In a 1/14 scale car's steering servo, this gear takes the motor's speed down 5.7:1 and passes it on at 3.7:1. It spins freely on a fixed steel pin, 1.2 mm across, at up to 4,400 rpm.

Take its underside as z = 0. It rests on a 2.4 mm pad at z −0.02, and another gear turns above it at z 2.70. The deck lies at z −0.3. The motor's pinion is PA6, with 10 teeth of module 0.2 and shift +0.5, at 6.65 mm centres; it spans z −0.4 to 2.2. The next wheel has 37 teeth of module 0.3 and shift −0.22, is 11.6 mm across, and lies from z 1.2 to 2.3 at 7.145 mm centres. All teeth are 20°. The room is 11.9 mm wide.

At a 4.8 V stall it passes on 7.2 mN m, and a quarter more at 6 V. Grease is present. 200,000 a year.

The ratios fix the teeth: a 57-tooth wheel, with a 10-tooth pinion above it. The next mesh sees 7.2 mN m / 1.41 mm = 5 N, light enough for unfilled acetal, which slides well on greased steel.

The wheel is 0.8 mm thick. Its standard centres would be 6.70 mm, so a shift of −0.8 brings it in to 6.65 and keeps it at 11.5 mm across, inside the room. The pinion's +0.5 shift avoids undercut.

A 2.4 mm hub stands 0.15 mm above the pinion's teeth and ends at 2.68 mm, so the gear above rubs on a small ring and not on tooth ends. The bore is 1.24 mm, for 0.04 mm of play.

It is moulded in one piece, through three pin gates that fill the thin wheel evenly. They break off in wells 0.3 mm deep, so no stub can scrape the deck.

The part in FreeCAD (millimetres):

```python
"""First gear."""

import math

import FreeCAD as App
import Part
from FreeCAD import Vector


class Teeth:
    def __init__(self, count, shift, foot_d, tip_d):
        self.count = count
        self.shift = shift
        self.foot_d = foot_d
        self.tip_d = tip_d


class Mesh:
    def __init__(self, module, pinion, wheel, width, way):
        self.module = module
        self.pinion = pinion
        self.wheel = wheel
        self.width = width
        self.way = way  # from the pinion to its wheel, in degrees


DRAFT = 0.5
SLOPE = math.tan(math.radians(DRAFT))
RUNNING_PLAY = 0.04  # on the diameter of each bearing on steel; ground core pins form the bores, and are fitted to 0.01
LEAD_IN, SMALL_LEAD_IN = 0.3, 0.15
DECK_Z = 18.2
FIRST = Mesh(0.2, Teeth(10, 0.5, 1.88, 2.56), Teeth(57, -0.8, 10.87, 11.5), 0.8, 0)  # motor to first gear
SECOND = Mesh(0.3, Teeth(10, 0.5, 2.82, 3.85), Teeth(37, -0.22, 10.62, 11.6), 1.1, 0)
PRESSURE_ANGLE = math.radians(20)
THINNING = 0.015  # off each tooth; with the shifts it leaves 0.03 to 0.04 of backlash at these centres
FLANK_POINTS = 6
DECK_GAP = 0.3
WHEEL_GAP = 0.4
FILM = 0.02
FIRST_Z = DECK_Z + DECK_GAP
SECOND_Z = FIRST_Z + FIRST.width + WHEEL_GAP
THIRD_Z = SECOND_Z + SECOND.width + WHEEL_GAP
THRUST_D, THRUST_H = 2.4, 0.15
WELL_D, WELL_DEPTH, WELL_R, WELLS, WELL_ANGLE = 1.2, 0.3, 2.7, 3, 60  # each gate breaks off in a well, below the running face
PIN_D = 1.2


def cored_hole(d, depth, lead_in=LEAD_IN, draft=SLOPE):
    """A core pin from z = 0 upward, d across at its root, with a lead-in at the hole's mouth."""
    profile = Part.makePolygon([
        Vector(0, 0, 0),
        Vector(d / 2 + lead_in, 0, 0),
        Vector(d / 2, 0, lead_in),
        Vector(d / 2 - draft * (depth - lead_in), 0, depth),
        Vector(0, 0, depth),
        Vector(0, 0, 0),
    ])
    return Part.Face(profile).revolve(Vector(0, 0, 0), Vector(0, 0, 1), 360)


def seat(d, depth):
    """A full round seat or bearing from z = 0 upward, without draft."""
    return cored_hole(d, depth, lead_in=SMALL_LEAD_IN, draft=0)


def spline(points):
    curve = Part.BSplineCurve()
    curve.interpolate(points)
    return curve.toShape()


def tangent_arc(start, end, tangent):
    """An arc that leaves its start along a unit tangent."""
    chord = end - start
    toward_middle = tangent + chord * (1 / chord.Length)
    middle = start + toward_middle * (chord.Length / toward_middle.Length ** 2)
    return Part.Arc(start, middle, end).toShape()


def gear_outline(mesh, teeth, first_tooth):
    """Involute spur teeth with full round roots; the first points that many degrees from +x."""
    pitch_r = mesh.module * teeth.count / 2
    base_r = pitch_r * math.cos(PRESSURE_ANGLE)
    thickness = mesh.module * (math.pi / 2 + 2 * teeth.shift * math.tan(PRESSURE_ANGLE)) - THINNING

    def involute(angle):
        return math.tan(angle) - angle

    def flank_angle(r):
        return math.acos(min(base_r / r, 1))

    def half_tooth(r):
        return thickness / (2 * pitch_r) + involute(PRESSURE_ANGLE) - involute(flank_angle(r))

    def point(r, angle):
        return Vector(r * math.cos(angle), r * math.sin(angle), 0)

    foot_r, tip_r = teeth.foot_d / 2, teeth.tip_d / 2
    radii = [foot_r + (tip_r - foot_r) * (k / (FLANK_POINTS - 1)) ** 1.5 for k in range(FLANK_POINTS)]
    step = 2 * math.pi / teeth.count
    edges = []
    for at in (math.radians(first_tooth) + k * step for k in range(teeth.count)):
        rising = [point(r, at - half_tooth(r)) for r in radii]
        falling = [point(r, at + half_tooth(r)) for r in reversed(radii)]
        inward = point(-1, at + half_tooth(foot_r) - flank_angle(foot_r))
        edges += [
            spline(rising),
            Part.LineSegment(rising[-1], falling[0]).toShape(),
            spline(falling),
            tangent_arc(falling[-1], point(foot_r, at + step - half_tooth(foot_r)), inward),
        ]
    return Part.Face(Part.Wire(edges))


def pinion_outline(mesh):
    """A tooth points at the wheel."""
    return gear_outline(mesh, mesh.pinion, mesh.way)


def wheel_outline(mesh):
    """A gap faces the pinion."""
    return gear_outline(mesh, mesh.wheel, mesh.way + 180 + 180 / mesh.wheel.count)


def gate_well(position):
    """From z = 0 upward."""
    return Part.makeCone(WELL_D / 2, WELL_D / 2 - WELL_DEPTH / 3, WELL_DEPTH, position)


driven = FIRST
driving = SECOND
height = THIRD_Z - FIRST_Z - FILM
shaft_d = PIN_D

gear = wheel_outline(driven).extrude(Vector(0, 0, driven.width))
gear = gear.fuse(pinion_outline(driving).extrude(Vector(0, 0, height - THRUST_H)))
gear = gear.fuse(Part.makeCylinder(THRUST_D / 2, height)).removeSplitter()
for k in range(WELLS):
    angle = math.radians(WELL_ANGLE + k * 360 / WELLS)
    gear = gear.cut(gate_well(Vector(WELL_R * math.cos(angle), WELL_R * math.sin(angle), 0)))
gear = gear.cut(seat(shaft_d + RUNNING_PLAY, height))

result = gear.removeSplitter()
Part.show(result)
```
